This piston drives both jaws of a gripper. Its bore is 32 mm H8, honed and hard anodised, with a blind floor; heights are from that floor.

The rod's end is 9.97 mm across with an M5 thread 11 mm deep. It moves between 7.5 and 36.4 mm. At the bottom of the stroke the piston lands on the floor and must land softly; at the top it has to stay below the rod cover at 44 mm. One 2 mm air hole enters the bore at 1.2 mm, the other at 40 mm, and neither may be shut off or crossed by a seal.

Air at up to 7 bar acts on either side, without oil. A side load of about 380 N occurs when one jaw touches first. Magnetic switches outside the bore must be able to find the piston. We need 300 a year.

Bore, rod and air holes leave about 15 mm of height, so the grooves are stacked closely: the piston is 13.5 mm tall with 1 mm lands. It is turned from 6061-T6 and anodised.

From below come a guide ring, the seal and a magnet ring. The body is 31.5 mm across and stays 0.25 mm off the bore, so the metal does not touch it. The guide ring takes 380 / (32 × 4) = 3 MPa. Raised, the seal stops 0.3 mm under the upper air hole, and the crown is reduced to 30.5 mm to let that air in.

The rod sits in a 10 mm socket, 7 mm deep, with its own O-ring groove, since air could otherwise leak past the screw. A countersunk M5 screw from below holds it. A recess of 20 × 1 mm round the screw takes a glued bumper ring for the soft landing.

CAD program (CadQuery, mm):

```python
"""Piston. z = 0 is its underside, which stands 1 mm above the bore's floor at the bottom of the stroke."""

import cadquery as cq

LEAD = 0.3  # lead-in of seats and holes
BORE = 32  # as honed, coated and polished
SINK_D = 2.24  # ISO 10642 head, in diameters
ROD_D = 10
PISTON_D, PISTON_T, PISTON_CROWN, PISTON_SOCKET, LAND = 31.5, 13.5, 30.5, 7, 1
PISTON_M = 5
PISTON_CLEAR = 5.5
BAND_ID = 28.9
BAND_GROOVE_W = 4.15
SEAL_GROOVE_W, PISTON_GROOVE, PISTON_GROOVE_Z = 2.65, 28.6, 2 * LAND + BAND_GROOVE_W
ROD_GROOVE = 13.4
SOCKET_GROOVE_Z = 9.5
MAGNET_ID = 25
MAGNET_Z = PISTON_GROOVE_Z + SEAL_GROOVE_W + LAND
BUMPER_OD = 20
BUMPER_SEAT = 1


def groove(z, width, root, rim):
    """A ring groove between two diameters."""
    return cq.Workplane("XY", origin=(0, 0, z)).circle(max(root, rim) / 2).circle(min(root, rim) / 2).extrude(width)


piston = (
    cq.Workplane("XY")
    .circle(PISTON_D / 2)
    .extrude(MAGNET_Z)
    .faces(">Z")
    .workplane()
    .circle(PISTON_CROWN / 2)
    .extrude(PISTON_T - MAGNET_Z)
    .faces("<Z or >Z")
    .edges()
    .chamfer(LEAD)
)
piston = (
    piston.cut(groove(LAND, BAND_GROOVE_W, BAND_ID, BORE))
    .cut(groove(PISTON_GROOVE_Z, SEAL_GROOVE_W, PISTON_GROOVE, BORE))
    .cut(groove(MAGNET_Z, SEAL_GROOVE_W, MAGNET_ID, BORE))
)
piston = (
    piston.faces(">Z")
    .workplane()
    .hole(ROD_D, PISTON_SOCKET)
    .faces(">Z")
    .edges(cq.selectors.RadiusNthSelector(0))
    .chamfer(LEAD)
    .cut(groove(SOCKET_GROOVE_Z, SEAL_GROOVE_W, ROD_GROOVE, ROD_D - 1))
)
piston = (
    piston.faces("<Z")
    .workplane()
    .hole(BUMPER_OD, BUMPER_SEAT)
    .faces("<Z")
    .workplane(offset=-BUMPER_SEAT)
    .cskHole(PISTON_CLEAR, SINK_D * PISTON_M, 90)
)

result = piston
```
